Background: an interior door hinge has a fixed leaf and a turning leaf on a common pin. Doors must come down for painting, yet the pin may never creep out, whichever way up the hinge hangs.

All positions are from one end face of the 101.6 mm barrel.
- Fixed leaf: 6 mm bores at 10.5 to 17.8, 43.6 to 58.0 and 83.8 to 91.1 mm. The pin must not turn in them.
- Turning leaf: brass sleeves with 6 mm bores, between 22.3 and 39.1 and between 62.5 and 79.3 mm, which run on the pin. Pressing them in can close them by 0.02 mm.
- Both ends of the barrel are tapped M7 x 0.75, drilled 6.25 mm. Screwed plugs fill the first 7.5 mm at each end.
- Side load 150 N, shared by the two turning knuckles. Greased once, at assembly.
- 30,000 a year.

The pin must run in the sleeves but hold in the fixed leaf, so it gets two diameters. Most of it is 5.9 mm, the size of the drawn wire it is cut from, so the running surface needs no machining. Even with a sleeve closed by 0.02 mm, 0.08 mm of play remains.

One end is swelled in a cold header and knurled to 6.08 mm over 8 mm. It goes in last, passes the 6.25 mm drilled socket and grips 5.5 mm of the end bore. That holds in both directions, and a punch on the plain end still drives it out.

The plugs leave 86.6 mm between them. At 85.6 mm long, the pin clears each by 0.5 mm. Both ends have 0.5 mm chamfers as a lead-in.

Stainless steel 304 runs well against greased brass and won't rust if the grease thins. The load is small: 75 N at a knuckle over 4.5 mm of free pin bends it with about 17 MPa.

The part in FreeCAD (millimetres):

```python
"""Pin. The knurled end is up, and z = 0 is the pin's middle, 50.8 mm from either end face of the barrel."""

import FreeCAD as App
import Part
from FreeCAD import Vector

HEIGHT = 101.6          # fits a 4 in square-cornered mortise
BORE_D = 6              # for the pin
STEM_L = 7.5
PIN_D = BORE_D - 0.1    # drawn wire, a greased running fit
PIN_L = HEIGHT - 2 * STEM_L - 1     # clear of both screwed plugs
PIN_CHAMFER = 0.5
KNURL_D, KNURL_L = BORE_D + 0.08, 8     # straight knurl, pressed into an end knuckle: holds either way up

wire = Part.makeCylinder(PIN_D / 2, PIN_L - KNURL_L, Vector(0, 0, -PIN_L / 2))
knurl = Part.makeCylinder(KNURL_D / 2, KNURL_L, Vector(0, 0, PIN_L / 2 - KNURL_L))
pin = wire.fuse(knurl)

end_edges = [e for e in pin.Edges if abs(abs(e.CenterOfMass.z) - PIN_L / 2) < 1e-4]
result = pin.makeChamfer(PIN_CHAMFER, end_edges)
Part.show(result)
```
